Design the fixed scale of a 75 to 100 mm micrometer. The screw moves 0.5 mm a turn and the thimble shows the hundredths, so your part must show whole and half millimetres, read without a lens.

Measure from its front end. It sits on a barrel of 10.47 mm diameter, between a shoulder at 0 and a snap ring at 31 mm. The thimble slides over it with a 12.6 mm bore; its reading edge stands at 3.5 mm for a gap of 75 mm and at 28.5 mm for 100 mm.

To reset the zero, the user turns the sleeve with a hook spanner 0.91 mm thick, whose lug is 1.2 mm wide and 0.9 mm long. He does this with the gap at 75 mm. A leaf spring presses on the bore with 60 N to hold the setting. Oil, coolant and daily wiping must not wear the marks away. 4,000 a year.

Between the 10.47 mm barrel and the 12.6 mm thimble there is room for a thin tube: bore 10.5 mm, outside 12.4 mm, wall 0.95 mm. That leaves 0.1 mm all round under the thimble, so its edge reads close to the scale. The length of 31 mm fills the space up to the snap ring.

One long line runs along the top, and 51 cross lines stand every 0.5 mm from 3.5 to 28.5 mm. Whole millimetres lie on one side of it and halves on the other, so a misreading by one turn is less likely; every fifth millimetre is longer. The figures 75, 80, 85, 90, 95 and 100 stand at the ends of these lines: without them the user must count the fifth-millimetre lines, and can misread by 5 mm. They are 1.5 mm high, and each ends 0.2 mm before its line; centred on it, the 100 would be half under the thimble at 100 mm. Their strokes run straight along and around the sleeve, cut with the same tool as the lines and as deep. The lines are 60 degree vees 0.12 mm deep, which makes them 0.14 mm wide. Cut into the steel, they outlast print.

A 1.6 mm hole takes the spanner's lug. It is opposite the long line and 2.5 mm from the front, so the thimble does not cover it at 75 mm. Free-cutting steel turns, reams and engraves cleanly; satin chrome stops rust and glare.

The part in CadQuery (millimetres):

```python
"""Sleeve."""

from math import radians, tan
import cadquery as cq

STROKE = 25
PITCH = 0.5
BARREL_D = 10.5
SLEEVE_D, ZERO_X = 12.4, 3.5
SLEEVE_L = 31
LINE_DEPTH, LINE_ANGLE = 0.12, 60
MM_LINE, FIVE_LINE, HALF_LINE = (5, 20), (5, 34), (-26, -8)  # degrees from the long line
FIRST_FIGURE = 75  # the gap at the first line
FIGURE_ROWS = (37.5, 43.75, 50)  # foot, middle and head of the figures, in degrees from the long line; 1.5 high with the width of the cut
FIGURE_W, FIGURE_STEP, FIGURE_BACK = 0.7, 1.05, 0.3  # width, spacing, and how far they end before their line, clear of the thimble's edge; all between the middles of the cuts
FIGURES = {  # uprights as (left 0 or right 1, from row, to row), and the rows that have a bar
    "0": ([(0, 0, 2), (1, 0, 2)], [0, 2]),
    "1": ([(1, 0, 2)], []),
    "5": ([(0, 1, 2), (1, 0, 1)], [0, 1, 2]),
    "7": ([(1, 0, 2)], [2]),
    "8": ([(0, 0, 2), (1, 0, 2)], [0, 1, 2]),
    "9": ([(0, 1, 2), (1, 0, 2)], [0, 1, 2]),
}
SPANNER_D, SPANNER_X = 1.6, 2.5  # the hole for the spanner's lug: its diameter, and its distance from the front
LINE_HALF = LINE_DEPTH * tan(radians(LINE_ANGLE / 2))


def band(x0, x1, d, front=0, rear=0):
    """One diameter of a profile, with a chamfer at either end."""
    r = d / 2
    return ([(x0, r - front)] if front else []) + [(x0 + abs(front), r), (x1 - abs(rear), r)] + ([(x1, r - rear)] if rear else [])


SLEEVE, SLEEVE_INSIDE = band(0, SLEEVE_L, SLEEVE_D, 0, 0.2), band(0, SLEEVE_L, BARREL_D, -0.15)
SLEEVE_LINES = [(ZERO_X + k * PITCH, HALF_LINE if k % 2 else MM_LINE if k % 10 else FIVE_LINE) for k in range(round(STROKE / PITCH) + 1)]
LONG_LINE_L = ZERO_X + STROKE + 2


def vee(plane, x=0):
    """The section of an engraved line, on a plane whose origin lies in the surface and whose y points out of it."""
    return (
        cq.Workplane(plane, origin=(x, 0, SLEEVE_D / 2))
        .polyline([(0, -LINE_DEPTH), (2 * LINE_HALF, LINE_DEPTH), (-2 * LINE_HALF, LINE_DEPTH)])
        .close()
    )


def ring_line(x, start, end):
    """The cutter of a line around the sleeve, from start to end degrees."""
    return (
        vee("XZ", x)
        .revolve(end - start, (0, -SLEEVE_D / 2, 0), (1, -SLEEVE_D / 2, 0))
        .rotate((0, 0, 0), (1, 0, 0), -end)
    )


def figure_bar(x, angle):
    """The cutter of a figure's bar along the sleeve; it ends within the width of the uprights."""
    return vee("YZ", x + LINE_HALF / 2).extrude(FIGURE_W - LINE_HALF).rotate((0, 0, 0), (1, 0, 0), -angle)


def figure_strokes():
    """The cutters of all figures: the uprights and the bars."""
    uprights, bars = [], []
    for mm in range(0, STROKE + 1, 5):
        for place, figure in enumerate(reversed(str(FIRST_FIGURE + mm))):
            x = ZERO_X + mm - FIGURE_BACK - FIGURE_W - place * FIGURE_STEP
            sides, rows = FIGURES[figure]
            uprights += [ring_line(x + side * FIGURE_W, FIGURE_ROWS[low], FIGURE_ROWS[high]).val() for side, low, high in sides]
            bars += [figure_bar(x, FIGURE_ROWS[row]).val() for row in rows]
    return uprights, bars


uprights, bars = figure_strokes()
lines = cq.Compound.makeCompound([ring_line(x, start, end).val() for x, (start, end) in SLEEVE_LINES] + uprights)
spanner_hole = (
    cq.Workplane("XY", origin=(SPANNER_X, 0, -SLEEVE_D / 2))
    .circle(SPANNER_D / 2)
    .extrude(SLEEVE_D / 4, both=True)
)

result = (
    cq.Workplane("XY")
    .polyline(SLEEVE_INSIDE + SLEEVE[::-1])
    .close()
    .revolve(360, (0, 0, 0), (1, 0, 0))
    .cut(vee("YZ").extrude(LONG_LINE_L))
    .cut(cq.Workplane(obj=lines))
    .cut(cq.Workplane(obj=cq.Compound.makeCompound(bars)))  # after the uprights, which they meet
    .cut(spanner_hole)
)
```
